The cast handle with which the user pulls a tile saw's cutting head down is hollow and open below; this piece closes it and forms the underside of the grip, where the fingers lie. The handle's rim is a flat band 22 mm wide that bows forward by about 4 mm, in a recess 100 mm long at the rim, and its top is 16 mm above the rim; from one end of the recess, M4 threads in the rim's plane lie at 17 and 77 mm, the second 3 mm further forward. Wet gloved hands use it all day, an upward pull may reach 150 N, and 4,000 are needed a year.

An upward pull presses the cover against the handle's rim, so the screws only keep it in place and a light moulding will do. It is injection moulded in ABS with 2.5 mm walls.

The cover is 12 mm deep. With the 16 mm of casting above, that makes a grip 28 mm high, which a gloved hand can close round. Its outline follows the bowed rim, so no step is felt along the sides, and the long lower edges are rounded to 7 mm for the fingers. It is 98 mm long, which leaves 1 mm at each end of the recess for the casting's variation.

The two M4 screws sit in wells 9 mm wide, so their heads lie deep inside, away from the fingers. The wells end in floors 2.5 mm thick that bear directly on the handle's threaded bosses, and tightening does not bend the shell. The sides lean by 3 degrees for release from the mould.

The part in FreeCAD (millimetres):

```python
"""Handle cover, placed as on the saw: the origin is the blade's centre, z points up and -x forward.

The handle's rim is at z = 66; the end of the recess from which the threads are measured is at y = 229.
"""

import math
import FreeCAD as App
import Part
from FreeCAD import Vector

SKIN = 2.5
HANDLE_SEAM = 66
HANDLE_SCREWS = [(-174, 246), (-177, 306)]


def rounded(before, corner, after, r):
    """The three points of the arc that rounds a corner of an outline."""
    p = Vector(*corner)
    a, b = (Vector(*before) - p).normalize(), (Vector(*after) - p).normalize()
    half = a.getAngle(b) / 2
    return [
        p + a * (r / math.tan(half)),
        p + (a + b).normalize() * (r / math.sin(half) - r),
        p + b * (r / math.tan(half)),
    ]


def handle_cover_side(before, corner, after, r, wall):
    """The solids along one long side, 13 deep from the outline and running past both ends."""
    start, middle, end = rounded(before, corner, after, r)
    centre = Part.Arc(start, middle, end).toShape().Curve.Center
    axis = (start - centre).cross(end - centre)
    angle = math.degrees((start - centre).getAngle(end - centre))
    back = (Vector(*before) - start).normalize()
    onward = (Vector(*after) - end).normalize()
    inward = back.cross(Vector(0, 0, 1))

    # the section across the side: x is the depth from the outline, y the height
    height = 12 - wall
    floor = HANDLE_SEAM - height
    rim = (wall, HANDLE_SEAM)
    edge = (wall + height * math.tan(math.radians(3)), floor)
    section = rounded(rim, edge, (13, floor), 7 - wall)
    section += [Vector(13, floor, 0), Vector(13, HANDLE_SEAM, 0), Vector(*rim)]
    points = [start + inward * q.x + Vector(0, 0, q.y) for q in section]
    arc = Part.Arc(*points[:3]).toShape()
    lines = Part.makePolygon(points[2:] + points[:1])
    profile = Part.Face(Part.Wire([arc] + lines.Edges))

    return [
        profile.extrude(back * 15),
        profile.revolve(centre, axis, angle),
        profile.rotated(centre, axis, angle).extrude(onward * 15),
    ]


def handle_cover_form(wall):
    right = handle_cover_side((-159.8, 230), (-169.3, 280), (-163, 328), 275, wall)
    left = handle_cover_side((-185.6, 328), (-191.7, 280), (-182.2, 230), 300, wall)
    sides = right + left
    form = sides[0].multiFuse(sides[1:])

    # the sloping ends, which stay sharp
    height = 12 - wall
    slope = height * math.tan(math.radians(3))
    ends = Part.makePolygon([
        Vector(-200, 230 + wall, HANDLE_SEAM),
        Vector(-200, 328 - wall, HANDLE_SEAM),
        Vector(-200, 328 - wall - slope, HANDLE_SEAM - height),
        Vector(-200, 230 + wall + slope, HANDLE_SEAM - height),
        Vector(-200, 230 + wall, HANDLE_SEAM),
    ])
    return form.common(Part.Face(ends).extrude(Vector(60, 0, 0))).removeSplitter()


def at_screws(d, start, end, draft=0):
    """A round prism at each screw, narrowing upward by the draft."""
    height = end - start
    places = [Vector(x, y, start) for x, y in HANDLE_SCREWS]
    if not draft:
        return [Part.makeCylinder(d / 2, height, place) for place in places]
    top = d / 2 - height * math.tan(math.radians(draft))
    return [Part.makeCone(d / 2, top, height, place) for place in places]


def handle_cover_body():
    return handle_cover_form(0).cut(at_screws(9, HANDLE_SEAM - 13, HANDLE_SEAM - SKIN, 1))


room = handle_cover_form(SKIN).cut(at_screws(13.5, HANDLE_SEAM - 13, HANDLE_SEAM, 1))
cover = (
    handle_cover_body()
    .cut(room)
    .cut(at_screws(4.5, HANDLE_SEAM - SKIN, HANDLE_SEAM))
    .removeSplitter()
)

result = cover
Part.show(result)
```
